On top of a valve's switch box a half ball turns 90° with the valve. Its four quarters are printed OPEN and CLOSED in turn. This part hides the two quarters that don't apply. Datum: the box's top face, on the axis of rotation.

- The half ball has a radius of 21.5 mm, centred 3 mm above the datum. It must turn without touching.
- A clear dome covers everything: inside radius 24 mm about the same centre.
- The dome has a notch at its foot, 3.2 mm wide and 2.2 mm high, reaching out to 27.6 mm from the axis on the +x side. It fixes the part's bearing.
- The quarters to be seen are centred on +x and −x.
- The borders between printed quarters should not show.
- Indoors; no load.
- 5,000 a year.

Only 2.5 mm separates the turning ball from the dome, so the mask is a thin shell between them: 23.5 mm outside radius and 1.5 mm thick, which leaves 0.5 mm on each side. Black ABS, injection moulded, gives contrast and needs no paint.

Two opposite windows are cut through the shell. Their sides run at 45°, but each window is set 2 mm out from the axis. Each edge therefore lies about 1.4 mm inside the quarter on show at the top, and 1.8 mm at the foot because the sides have 1° of draft. It hides the printed border, and a bridge remains over the top to hold the two halves together. The windows end 4 mm above the box, so a closed rim runs round the foot.

The rim has a lip 2.5 mm high and 47.6 mm across, which centres the mask in the dome with 0.2 mm to spare all round. A key 3 mm wide and 2 mm high on the +x side drops into the dome's notch, so the windows cannot creep round.

The part in CadQuery (millimetres):

```python
"""Dome mask. Its windows show two opposite quarters of the indicator."""

import math

import cadquery as cq

DOME_R = 26
DOME_FLANGE = 3
MASK_R = 23.5
SHELL = 1.5
MASK_KEY = (5, 3, 2)
UP = (True, True, False)


def ring(inner, outer, length):
    return cq.Workplane("XY").circle(outer / 2).circle(inner / 2).extrude(length)


def rounded(points, radius):
    return cq.Sketch().polygon([*points, points[0]]).vertices().fillet(radius)


def half_ball(r, wall, skirt, windows=None):
    """A hollow half ball on a short skirt; windows: the bearing of two opposite quarter openings."""
    inner = r - wall
    mid = math.sqrt(0.5)
    ball = (
        cq.Workplane("XZ")
        .moveTo(r, 0)
        .lineTo(r, skirt)
        .threePointArc((r * mid, skirt + r * mid), (0, skirt + r))
        .lineTo(0, skirt + inner)
        .threePointArc((inner * mid, skirt + inner * mid), (inner, skirt))
        .lineTo(inner, 0)
        .close()
        .revolve(360, (0, 0, 0), (0, 1, 0))
    )
    if windows is not None:
        window = (
            cq.Workplane("XY", origin=(0, 0, skirt + r))
            .placeSketch(rounded([(2, 0), (2 + 2 * r, -2 * r), (2 + 2 * r, 2 * r)], 3))
            .extrude(-(r - 1), taper=1)
        )
        for turn in (0, 180):
            ball = ball.cut(window.rotate((0, 0, 0), (0, 0, 1), turn - windows))
    return ball


result = (
    half_ball(MASK_R, SHELL, DOME_FLANGE, 0)
    .union(ring(2 * MASK_R - 1, 2 * (DOME_R - 2) - 0.4, DOME_FLANGE - 0.5))
    # keys it to the dome
    .union(cq.Workplane("XY", origin=(DOME_R - 1, 0, 0)).box(*MASK_KEY, centered=UP))
)
```
